Design the elbow that takes a vacuum cleaner's 32 mm wand. Its collar points 0 to 60° above the floor; the wand must stand at 40 to 80°.

The collar's bore is 43.6 mm, narrowing to 43.2 at its flat end, 20 mm deep, where a 31.3 mm hose cuff stands 4 mm proud. A sprung ring, 40.2 mm inside, sits 5 to 11 mm deep and must hold the elbow against 50 N while it turns. Keep 500 mm² open and leakage low at 0.2 bar, without a seal.

A catch, 10 mm wide, locks the wand. Its 2 × 14 mm grooved pin, 2.15 mm across the ridges at one end, lies 21 mm from the socket's mouth, 22.5 mm off its axis; its tooth enters 37.7 mm from the mouth, into a hole 10 mm from the wand's end. A 5 mm spring, 6 mm long, lifts its tail, 12 mm from the mouth.

Opposite, provide for parking in an 8 mm slot, 4 mm wall, 14 × 5 mm space behind. 300,000 yearly.

The wand's angle is the collar's plus the bend, so any bend from 20 to 40° works. I take 32°, which gives 32 to 92°.

The socket tapers from 32.6 to 32.15 mm and ends on a shoulder 48 mm deep, which puts the wand's hole under the tooth. The tube is 37.5 mm outside.

In the collar run two flanges and a bell, with 0.21 mm of play a side. The ring lies between the flanges and holds the inner one. Suction draws the bell's flat end onto the collar's, which seals the joint. The bell's bore flares by 35° a side, which lets out a core drawn at 32° to it, and clears the hose cuff.

Two cheeks hold the catch's pin, and a peg locates its spring. Opposite, an 11 mm T rail on a 7.2 mm stem fits the slot's section. It is open toward the bend and shut toward the wand. A parked wand stands upright above the nozzle, so the 44 mm rail goes down into the slot, open end first, and its shut end, 11 mm wide, stops on the slot's edge. The other way round, the shut end would come first, 3 mm too wide for the 8 mm slot; pushed up from below, the rail would drop out.

It is one ABS injection moulding, parted in the plane of the bend. Two straight cores, both drawn along the socket, pass each other in the bend. Two side cores, drawn square to the socket, form the catch's room with its window and peg, and the groove in the rail.

CAD program (FreeCAD, mm):

```python
"""Elbow. The origin is on the socket's axis, at its mouth; +y points out toward the wand, and +z toward the catch.

COLLAR_END, RING_Y and BULKHEAD (the collar's flat end) are counted along the collar from a point 64 mm inside its mouth.
"""

import FreeCAD as App
import Part
from FreeCAD import Vector
from math import cos, radians, sin, tan

WALL = 2
DRAFT, FINE = 1, 0.6  # FINE: draft of bores and of the catch's room
HALF = 137
PIN_D, PIN_L = 2, 14  # of the catch
COLLAR_BORE = 43.6
BULKHEAD = 44
COLLAR_END = 64
RING_Y = 53
SWIVEL_PLAY = 0.21
TUBE_D = 37.5
BEND_R = 55
BEND = 32
SOCKET_L = 64
SOCKET_D, SEAT_D, SOCKET_DEPTH, HOLE_AT = 32.6, 32.15, 48, 10
BEND_BORE, BELL_L = 32.8, 4.8
HOOK_FROM, HOOK_TO, HOOK_TOP, HOOK_W, GROOVE_W = -49, -5, -27, 11, 3.2
CATCH_S = -21
CATCH_M = 22.5
CATCH_W = 10
CATCH_CHEEK = (-31, 17.5, 8.5)
CATCH_FLOOR, CATCH_SPRING_S, PEG = 18.5, -12, (3.4, 2.2)
TOOTH_S = HOLE_AT - SOCKET_DEPTH + 0.3
SPIGOT = COLLAR_END - BULKHEAD - 0.2
ALONG_Y = App.Placement(Vector(0, 0, 0), App.Rotation(Vector(1, 0, 0), -90))


def slope(degrees):
    return tan(radians(degrees))


def turned(points, degrees, about=(0, 0)):
    """Points of a side view, turned about the cross axis and set off from about."""
    c, s = cos(radians(degrees)), sin(radians(degrees))
    return [(about[0] + u * c - v * s, about[1] + u * s + v * c) for u, v in points]


def pad(spot, size, z0, z1, draft=FINE, on=App.Placement()):
    """A boss, rib or pocket that narrows by draft from z0 to z1. size, at z0: a diameter, or length and width."""
    less = abs(z1 - z0) * slope(draft)
    ends = []
    for z, inset in ((z0, 0), (z1, less)):
        if isinstance(size, tuple):
            x, y = size[0] / 2 - inset, size[1] / 2 - inset
            corners = [(-x, -y), (x, -y), (x, y), (-x, y), (-x, -y)]
            ends.append(Part.makePolygon([Vector(spot[0] + u, spot[1] + v, z) for u, v in corners]))
        else:
            ends.append(Part.Wire(Part.makeCircle(size / 2 - inset, Vector(spot[0], spot[1], z))))
    solid = Part.makeLoft(ends, True, True)
    solid.Placement = on
    return solid


def across(points, half, draft):
    """A side view (y, z), extruded to both sides of x = 0."""
    side = Part.makePolygon([Vector(0, y, z) for y, z in points + points[:1]])
    end = side.makeOffset2D(-half * slope(draft), 2).Wires[0]
    end.translate(Vector(half, 0, 0))
    solid = Part.makeLoft([side, end], True, True)
    return solid.fuse(solid.mirror(Vector(0, 0, 0), Vector(1, 0, 0)))


def spun(points):
    """A section (r, z), revolved about z."""
    section = Part.makePolygon([Vector(x, 0, z) for x, z in points + points[:1]])
    return Part.Face(section).revolve(Vector(0, 0, 0), Vector(0, 0, 1), 360)


def bend_plane(angle, on=0):
    """Across the elbow, so far round its bend from the socket and then straight on."""
    y, z = turned([(-on, -BEND_R)], -angle, (-SOCKET_L, BEND_R))[0]
    return App.Placement(Vector(0, y, z), App.Rotation(Vector(1, 0, 0), 90 - angle))


def bent_tube(d, spigot):
    """Socket, bend and spigot as one body; spigot is a section (r, z), with z into the collar."""
    end = spun([(0, 0), (d / 2, 0), *spigot, (0, spigot[-1][1])])
    end.Placement = bend_plane(BEND)
    disc = Part.Face(Part.Wire(Part.makeCircle(d / 2, Vector(0, -SOCKET_L, 0), Vector(0, -1, 0))))
    bend = disc.revolve(Vector(0, -SOCKET_L, BEND_R), Vector(-1, 0, 0), BEND)
    socket = disc.extrude(Vector(0, SOCKET_L, 0))
    return bend.fuse(socket).fuse(end).removeSplitter()


def elbow_bores():  # two cores, both drawn along the socket, pass each other in the bend
    waist = SPIGOT - BELL_L
    start = bend_plane(BEND, waist)
    far = App.Placement(start.Base + Vector(0, SOCKET_L, 0), start.Rotation)
    bore = bent_tube(BEND_BORE, [(BEND_BORE / 2, waist)])
    seat = Part.makeCone(SOCKET_D / 2, SEAT_D / 2, SOCKET_DEPTH, Vector(0, 0, 0), Vector(0, -1, 0))
    socket = pad((0, 0), SEAT_D - 1.3, -SOCKET_DEPTH, -2 * SOCKET_L, on=ALONG_Y).common(bore).fuse(seat)
    ends = []
    for place, d in ((start, BEND_BORE - 0.2), (far, BEND_BORE - 1.8)):
        circle = Part.makeCircle(d / 2)
        circle.Placement = place
        ends.append(Part.Wire(circle))
    spigot = (
        Part.makeLoft(ends, True, True)
        .cut(pad((0, 0), 2 * HALF, -SOCKET_L - 3, HALF, 0, ALONG_Y))
        .common(bore)
        .fuse(pad((0, 0), BEND_BORE - 0.2, waist, SPIGOT, -BEND - 3, bend_plane(BEND)))
    )
    return socket, spigot


def hook_groove():
    return pad((0, (HOOK_FROM + HOOK_TO) / 2 - 3), (GROOVE_W, HOOK_TO - HOOK_FROM), 0.1 - TUBE_D / 2, -HALF, -DRAFT)


def catch_room():
    room = pad((0, CATCH_CHEEK[0]), (CATCH_W + 0.4, 52), CATCH_FLOOR, HALF, -FINE)
    return room.fuse(pad((0, TOOTH_S + 2.2), (6.6, 8), CATCH_FLOOR, SOCKET_D / 2 - 2, DRAFT))


r, top, root, ring = TUBE_D / 2, HOOK_TOP, TUBE_D / 2 - 0.5, COLLAR_END - RING_Y + 0.1
# two flanges, one each side of the ring, and a bell run in the collar; suction draws the bell's flat end onto the bulkhead, which seals the joint
outer, inner, rim = (COLLAR_BORE / 2 - z * slope(FINE) - SWIVEL_PLAY for z in (2, ring + 2, SPIGOT))
flanges = [p for z, tip in ((0.4, outer), (ring, inner)) for p in ((root, z), (tip, z + 0.25), (tip, z + 1.85), (root, z + 2.1))]
bell = [(root, SPIGOT - BELL_L - 0.5), (rim, SPIGOT - 2.6), (rim, SPIGOT - 0.8), (rim - 0.5, SPIGOT)]

# parking hook: a T rail, shut at its end toward the wand, which stops it on the slot's edge
stop = [(HOOK_FROM + 3.2, top + 2.8), (HOOK_FROM + 3.2, 2 - r), (HOOK_FROM - 0.5, 2 - r), (HOOK_FROM, top + 2), (HOOK_FROM + 2, top)]
hook = across(stop + [(HOOK_TO - 1.5, top), (HOOK_TO, top + 1.4), (HOOK_TO - 1.5, top + 2.8)], HOOK_W / 2, draft=3)
hook = hook.makeFillet(0.8, [e for e in hook.Edges if abs(e.CenterOfMass.x) > HOOK_W / 3])
hook = hook.fuse(
    across([(HOOK_FROM + 1, 1.5 - r), (HOOK_FROM + 2.4, top + 1), (HOOK_TO - 4, top + 1), (HOOK_TO - 6, 1.5 - r)], GROOVE_W / 2 + WALL, draft=2)
)
middle = (HOOK_FROM + HOOK_TO) / 2
hook.rotate(Vector(0, middle, 0), Vector(0, 0, 1), 180)  # drawn with its stop at HOOK_FROM, and turned end for end

# cheeks of the catch
cheek_x = PIN_L / 2 + 0.4
center = Vector(-cheek_x, CATCH_CHEEK[0], CATCH_FLOOR + 2.5)
ellipse = Part.Ellipse(center + Vector(0, CATCH_CHEEK[1], 0), center + Vector(0, 0, CATCH_CHEEK[2]), center)
cheeks = Part.Face(Part.Wire(ellipse.toShape())).extrude(Vector(2 * cheek_x, 0, 0))
pin = Part.makeCylinder(PIN_D / 2, 2 * CATCH_W, Vector(-CATCH_W, CATCH_S, CATCH_M), Vector(1, 0, 0))

elbow = bent_tube(TUBE_D, [(r, 0.4), *flanges[1:], *bell])
mouth = max(elbow.Faces, key=lambda f: f.CenterOfMass.y)
elbow = elbow.makeFillet(1, mouth.Edges).fuse(hook).fuse(cheeks).cut(pin)
socket_bore, spigot_bore = elbow_bores()
for cut in (hook_groove(), catch_room(), socket_bore):
    elbow = elbow.cut(cut)
elbow = elbow.removeSplitter().cut(spigot_bore)
elbow = elbow.fuse(pad((0, CATCH_SPRING_S), PEG[0], CATCH_FLOOR - 0.5, CATCH_FLOOR + PEG[1], DRAFT))  # holds the catch's spring

result = elbow
Part.show(result)
```
